The upright member of a lifting axis travels with a wrist on its front. Datum: top end, middle of the rear face; z up, y forward, in mm.

- Travel 235 with overrun, between bumper faces 173.5 apart on the head; a cap and a foot on the two ends meet them. M3 screws at x ±31, y 12 fix both.
- Rear: a 12 mm guide rail on a seat at y 7, with fifteen M3 screws at 25 pitch, from z −7 to −357. It must lie straight.
- Rear: a belt tensioner, x −24.7 to −14, reaching in to y 6.5, must slide lengthwise near the foot.
- Front: two wrist brackets at z −204.5 and −385.5, each on M3 screws at x ±26, ±10.5 along z, and two 3 mm dowels at x ±26.
- Front: accessories fixed anywhere with M3 nuts.
- The cap, as wide as this part, enters an opening 78 wide.
- Load: 1 kg, 216 in front of the rail seat.
- 150 a year.

Much of what is asked for can run the full length: rail seat, tensioner track and nut slots. That calls for an extrusion, in 6063-T6, cut to 173.5 + 235 = 408.5 mm.

The section is 76 × 17 mm, so a cap of the same width has 1 mm a side in the opening. A rear recess, 50 mm wide and 7.5 mm deep, takes rail and tensioner, so the guide lies partly within the column and the load's lever stays short. A rib beside the rail forms the tensioner's track.

An extruded face isn't straight enough for a rail. The seat and a 1.5 mm shoulder carry 0.6 mm of stock and are milled in one set-up with the rail's holes.

In front, two slots with 3.3 mm mouths and 6.2 mm of room inside hold square M3 nuts from turning. Closed voids save weight where no screw goes. The dowel holes are reamed to 2.98 mm, so that the dowels stay in the column when a bracket comes off.

CAD program (build123d, mm):

```python
"""Column. Travels with the wrist; the origin is the top of its rear face."""

from build123d import *

Z_WORK = (-229, 0)
Z_OVERRUN = 3
Z_RANGE = (Z_WORK[0] - Z_OVERRUN, Z_WORK[1] + Z_OVERRUN)
PITCH = {2: 0.4, 2.5: 0.45, 3: 0.5, 4: 0.7, 5: 0.8, 6: 1}
PIN_PRESS = 0.02
DOWEL_D = 3
DOWEL_L = 8
DOWEL_SEAT = DOWEL_D - PIN_PRESS  # the piece that keeps an ISO 2338 m6 pin is reamed under size
GUIDE_15 = (15, 10, 40, 3, 5.5, 32, 42, 16, 20, 25, 4)  # MGN15C
GUIDE_12 = (12, 8, 25, 3, 3.5, 27, 34.7, 13, 15, 20, 3.5)  # MGN12C
FOOT_T = 15
SADDLE_T = 15
POST_SEAT = 2.5
POST_H = 270
X_Z = FOOT_T + POST_H + SADDLE_T - 2 * POST_SEAT
X_H = 110
X_DECK = 56
X_SEAT = X_DECK + 1
GUIDE_H = GUIDE_15[7]
X_PLATE_T = 8
X_PLATE_TOP = X_SEAT + GUIDE_H + X_PLATE_T
Z_BUMPER = (12, 8, 3, 6)
HEAD_Z = X_Z + X_H + 2
PLATE_FOOT = X_Z + X_PLATE_TOP - HEAD_Z
Z_BELT_X = -18.5
COLUMN_W = 76
COLUMN_D = 17
COLUMN_TOP = 358.5
COLUMN_R = 3
COLUMN_FOOT = PLATE_FOOT - X_PLATE_T - Z_BUMPER[1] - Z_RANGE[1]
COLUMN_L = COLUMN_TOP - COLUMN_FOOT
RECESS_W, RECESS_D, SLOT_X, SLOT_W, SLOT_LIP, SLOT_ROOM, SLOT_D = 50, 7.5, 19.5, 3.3, 1.8, 6.2, 5.8
Z_SEAT, Z_SHOULDER = 7, 1.5  # the rail's milled seat and shoulder
COLUMN_PORTS = [(x, 12) for x in (-31, 31)]
Z_RAIL_L, Z_RAIL_MID = 370, 176.5  # it reaches into the cap, and keeps both blocks with either bumper squeezed
SHOE_T = 8.5
TENSIONER_T = 4.5
MOUNT_X, MOUNT_PITCH = 26, 10.5  # wrist housing and bracket each sit on four screws and two dowels in the column's front
RIM_Z = 189
WRIST_FOOT = COLUMN_FOOT - SHOE_T
HOUSING_MOUNT_Z = 31.5
BRACKET_MOUNT_Z = -35
UP = (0, 0, 1)
DOWN = (0, 0, -1)
NEAR = (0, -1, 0)
FAR = (0, 1, 0)
CUT, SIDES = Mode.SUBTRACT, (-1, 1)
STANDING = (Align.CENTER, Align.CENTER, Align.MIN)


def seat(point, way):
    """The place at a point whose z runs along a way."""
    return Plane(origin=point, z_dir=way).location


def rods(points, way, d, length, mode=Mode.ADD):
    with Locations(*[seat(p, way) for p in points]):
        Cylinder(d / 2, length, align=STANDING, mode=mode)


def holes(points, way, d, depth):
    rods(points, way, d, depth, CUT)


def tapped(points, way, m, depth):
    """Blind threads, drilled three pitches deeper."""
    holes(points, way, m, depth)
    holes(points, way, m - PITCH[m], depth + 3 * PITCH[m])


def rect(x0, x1, y0, y1, r=0, mode=Mode.ADD):
    with Locations(((x0 + x1) / 2, (y0 + y1) / 2)):
        if r:
            RectangleRounded(abs(x1 - x0), abs(y1 - y0), r, mode=mode)
        else:
            Rectangle(abs(x1 - x0), abs(y1 - y0), mode=mode)


def outline(*corners, mode=Mode.ADD):
    """A closed outline through corners (x, y) or (x, y, radius)."""
    with BuildSketch(mode=Mode.PRIVATE) as sketch:
        area = sum(a[0] * b[1] - b[0] * a[1] for a, b in zip(corners, corners[1:] + corners[:1]))
        Polygon(*[c[:2] for c in (corners if area > 0 else corners[::-1])], align=None)
        for c in corners:
            if len(c) > 2 and c[2]:
                fillet(sketch.vertices().sort_by_distance((c[0], c[1], 0))[0], c[2])
    add(sketch.sketch, mode=mode)


def both_sides(*corners):
    """The corners of a right half, and their mirror image."""
    return (*corners, *[(-c[0], *c[1:]) for c in reversed(corners)])


def rail_holes(guide, length):
    count = int((length - 10) // guide[2]) + 1
    return [(k - (count - 1) / 2) * guide[2] for k in range(count)]


def at(z, points, x=0, y=0):
    return [(x + p[0], y + p[1], z) for p in points]


Z_RAIL_SCREWS = [Z_RAIL_MID - COLUMN_TOP + z for z in rail_holes(GUIDE_12, Z_RAIL_L)]
MOUNT_ZS = (WRIST_FOOT + HOUSING_MOUNT_Z - COLUMN_TOP, RIM_Z + BRACKET_MOUNT_Z - COLUMN_TOP)


def column_section(stock=0):
    """Behind, a recess with the rail's seat and a track for the belt's tensioner; in front, two nut slots for accessories."""
    half, rail, track = COLUMN_W / 2, GUIDE_12[0] / 2, Z_BELT_X + TENSIONER_T + 0.3
    with BuildSketch() as section:
        outline(*both_sides((RECESS_W / 2, RECESS_D, 1), (RECESS_W / 2, 0, 0.5), (half, 0, 1.5), (half, COLUMN_D, COLUMN_R)))
        rect(-rail - 0.5, rail, Z_SEAT - stock, RECESS_D)
        rect(rail - stock, rail + 2.5, Z_SEAT - Z_SHOULDER, RECESS_D)
        rect(track, track + 1.5, RECESS_D - 3, RECESS_D)
        for side in SIDES:
            x = side * SLOT_X
            rect(x - SLOT_W / 2, x + SLOT_W / 2, COLUMN_D - SLOT_D, COLUMN_D, 0, CUT)
            rect(x - SLOT_ROOM / 2, x + SLOT_ROOM / 2, COLUMN_D - SLOT_D, COLUMN_D - SLOT_LIP, 0.5, CUT)
            rect(side * 4.5, side * 14, RECESS_D + 2, COLUMN_D - 2, 1, CUT)  # voids
            rect(side * (RECESS_W / 2 + 2), side * (half - 2), 2, 6, 1, CUT)
    return section.sketch


def mount_screws(y, z):
    return [(a * MOUNT_X, y, z + b * MOUNT_PITCH) for a in SIDES for b in SIDES]


def mount_dowels(y, z):
    return [(side * MOUNT_X, y, z) for side in SIDES]


with BuildPart() as column:
    extrude(column_section(), amount=COLUMN_L, dir=DOWN)
    tapped([(0, Z_SEAT, z) for z in Z_RAIL_SCREWS], FAR, 3, 6)
    for z in MOUNT_ZS:
        tapped(mount_screws(COLUMN_D, z), NEAR, 3, 6.5)
        holes(mount_dowels(COLUMN_D, z), NEAR, DOWEL_SEAT, DOWEL_L / 2 + 1)
    tapped(at(0, COLUMN_PORTS), DOWN, 3, 9)
    tapped(at(-COLUMN_L, COLUMN_PORTS), UP, 3, 9)

result = column.part
```
